Inside a workshop cabinet, one shelf carries the computer, a measuring unit and an outlet strip above a drawer. They weigh about 7 kg together.

Take x from the cabinet's middle and y back from the body's front face. The side walls are 597 mm apart inside, and the shelf is welded to them. Their edges turn inward and leave 510 mm open at front and back. A rear panel closes the body at y 598.5. The upper door's lower edge lies 22 mm below the shelf's top, and its foam strip presses on the shelf's front from 3 to 13 mm above that edge.

M4 screws come from above: computer at x -103 and 183, y 160 and 400; measuring unit at x -220 and -160, y 205 and 295; outlets at (25, 562) and (165, 538). Cables pass in grommets for 40 mm holes at (-268, 560), (268, 468), (202, 482) and (-170, 560). Air is dusty, 5 to 40 °C. Sixty a year.

The shelf is a pan of 1.5 mm DC01 with its lips turned down, so the top stays flat for the units. It is cut by laser, folded, and powder coated with the welded body.

All four lips are 22 mm high. The front one thus reaches down to the door's lower edge and gives the foam strip a flat face. It is 509 mm long and fits between the walls' edges. The side lips stand 597 mm apart and lie on the walls for spot welds. The back stops 8 mm short of the rear panel.

At mid-span the front and back lips alone would carry the load: 70 N x 597 / 4 = 10 400 N·mm on 2 x 121 mm³ is 43 N/mm². They end 44 mm short of each wall, and there the flat sheet carries it: 35 N x 44 = 1540 N·mm on 544 x 1.5² / 6 = 204 mm³, a grommet's hole taken off, is 8 N/mm² on average.

Ten holes of 5.4 mm take M4 clinch nuts from below, so each unit can be unscrewed from above without holding a nut. Four holes of 40 mm take the grommets, which keep the sheet's edge off the cables.

CAD program (build123d, mm):

```python
"""Upper shelf. Its top is at z = 0; y counts from the door's face, 40 in front of the body's front face."""

from build123d import *

Z = Vector(0, 0, 1)
CUT = Mode.SUBTRACT
CLINCH_HOLE = {4: 5.4, 5: 6.4, 6: 8.7}
SHEET = 1.5


def grid(us, vs):
    return [(u, v) for u in us for v in vs]


def corners(width, height, at=(0, 0)):
    return grid((at[0] - width / 2, at[0] + width / 2), (at[1] - height / 2, at[1] + height / 2))


CAB_W = 600
CAB_D = 640
CAB_FRONT, CAB_BACK = 40, CAB_D - SHEET  # faces of the welded body
CAB_IN = CAB_W / 2 - SHEET
JAMB_X = 255  # half the opening
SHELF_LIP = 22
SIGNAL_RISER, POWER_RISER, CONTROL_RISER, KEYBOARD_RISER = (-268, 600), (268, 508), (202, 522), (-170, 600)  # grommets in the shelves
GROMMETS, GROMMET_HOLE = ([SIGNAL_RISER, POWER_RISER, CONTROL_RISER], [SIGNAL_RISER, POWER_RISER, CONTROL_RISER, KEYBOARD_RISER]), 40
COMPUTER_AT = (40, 320)
COMPUTER_SCREWS = corners(286, 240)
OUTLETS_AT = (95, 590)
OUTLET_SCREWS = [(-70, 12), (70, -12)]
BOX_AT = (-190, 290)
BOX_SCREWS = corners(60, 90)


def front(y=0):
    """Sketch plane for (x, z); it faces -y."""
    return Plane.XZ.offset(-y)


def side(x=0):
    """Sketch plane for (y, z); it faces +x."""
    return Plane.YZ.offset(x)


def lift(points, z, at=(0, 0)):
    return [(x + at[0], y + at[1], z) for x, y in points]


def facing(points, way):
    """A place at each point, with its z along way."""
    return [Plane(p, z_dir=way).location for p in points]


def boss(points, way, d, length, mode=Mode.ADD):
    with Locations(*facing(points, way)):
        Cylinder(d / 2, length, align=(Align.CENTER, Align.CENTER, Align.MIN), mode=mode)


def drill(points, way, d, depth):
    boss(points, way, d, depth, CUT)


def inside(line, t):
    """The line that runs t to the left of another."""
    points = [Vector(p) for p in line]
    normals = [Z.cross(b - a).normalized() for a, b in zip(points, points[1:])]
    return [p + (m + n) * (t / (1 + m.dot(n))) for p, m, n in zip(points, [normals[0], *normals], [*normals, normals[-1]])]


def folded(plane, line, t=SHEET):
    """Section of a sheet that lies left of the line, bent at each corner with an inside radius of t."""
    right, left = [Vector(p) for p in line], inside(line, t)
    with BuildSketch(plane) as section:
        Polygon(*right, *reversed(left), align=None)
        for k in range(1, len(line) - 1):
            turns_left = (right[k] - right[k - 1]).cross(right[k + 1] - right[k]).Z > 0
            for corner, outer in ((left[k], not turns_left), (right[k], turns_left)):
                fillet(section.vertices().sort_by_distance(corner)[0], 2 * t if outer else t)
    return section.sketch


SHELF_SCREWS = [p[:2] for at, screws in ((COMPUTER_AT, COMPUTER_SCREWS), (BOX_AT, BOX_SCREWS), (OUTLETS_AT, OUTLET_SCREWS)) for p in lift(screws, 0, at)]


def shelf(grommets):
    """A pan with its face at z = 0 and its lips down; those at the sides are spot-welded to the walls."""
    back = CAB_BACK - 8
    extrude(folded(side(), [(back, -SHELF_LIP), (back, 0), (CAB_FRONT, 0), (CAB_FRONT, -SHELF_LIP)]), JAMB_X - 0.5, both=True)
    extrude(folded(front(back - 2 * SHEET), [(CAB_IN, -SHELF_LIP), (CAB_IN, 0), (-CAB_IN, 0), (-CAB_IN, -SHELF_LIP)]), back - CAB_FRONT - 4 * SHEET)
    drill(lift(grommets, 0), -Z, GROMMET_HOLE, SHEET)


with BuildPart() as pan:
    shelf(GROMMETS[1])
    drill(lift(SHELF_SCREWS, 0), -Z, CLINCH_HOLE[4], SHEET)

result = pan.part
```
